200,000 a year are needed of this threaded metal entry, which receives an M20 x 1.5 brass cable gland in the wall of a moulded plastic box and earths it. Take as datum the gland's axis where it crosses the inner face of an upright brass ear, 0.8 mm thick, with a 22.4 mm hole. The part is soldered to that ear and to a brass floor 11.1 mm below the axis, which ends 1.8 mm inward of the ear. Resin is then moulded round it. The gland seals on the resin 6.6 mm outward of the datum, and the resin must close over the part's outer end. Gland threads are 10 to 15 mm long. The cable can pull outward with 300 N, and a closing plug applies 3 N m.

The part needs a flat foot for solder, a barrel through the ear and something that can neither pull out nor turn. A square head inside the ear does most of this. At 22.2 mm across it stands on the floor and leaves 1.1 mm outside the M20 thread; its corners, trimmed to 29 mm, catch behind the ear and the resin. If only the two lower corners bear, 300 N on 46 mm² is 6.5 MPa.

The head is 3 mm thick. The barrel is 22.1 mm across and 5.4 mm long, so 1.2 mm of resin covers its end. Together they give 8.4 mm of thread, over five turns, with a small chamfer at each end. A knurl on the barrel helps against torque.

Cut from square bar, each would take 35 g of brass for a 10 g part. At this volume I cold form it from C260 wire, tap it, relieve its stresses and nickel plate it.

The model, in CadQuery:

```python
"""Entry bush."""

import cadquery as cq

ENTRY_D = 20
SEAT_AT = 43.2
MOUTH_D, LIP = 20.3, 1.2  # an M20 gland hole: the seat covers the bush's end, so an O-ring or washer seals on unbroken resin
BUSH_SQUARE = 22.2
BUSH_CORNERS_D = 29
BUSH_HEAD = 3
BARREL_D, BARREL_LEAD = 22.1, 0.3  # its knurl, 22.3 over the crests, is drawn plain
EAR_AT = 36.6
BARREL_L = SEAT_AT - LIP - EAR_AT
BUSH_MOUTH = (MOUTH_D - ENTRY_D) / 2


def make_bush_outside():
    """The origin is under the head; the barrel points to +z. The resin takes a gland's torque from the square head and the knurl."""
    corners = cq.Workplane("XY").circle(BUSH_CORNERS_D / 2).extrude(-BUSH_HEAD)
    return (
        cq.Workplane("XY")
        .rect(BUSH_SQUARE, BUSH_SQUARE)
        .extrude(-BUSH_HEAD)
        .intersect(corners)
        .faces(">Z")
        .workplane()
        .circle(BARREL_D / 2)
        .extrude(BARREL_L)
        .faces(">Z")
        .edges()
        .chamfer(BARREL_LEAD)
    )


result = (
    make_bush_outside()
    .faces(">Z")
    .workplane()
    .hole(ENTRY_D)
    .edges(cq.selectors.RadiusNthSelector(0))
    .chamfer(BUSH_MOUTH)
)
```
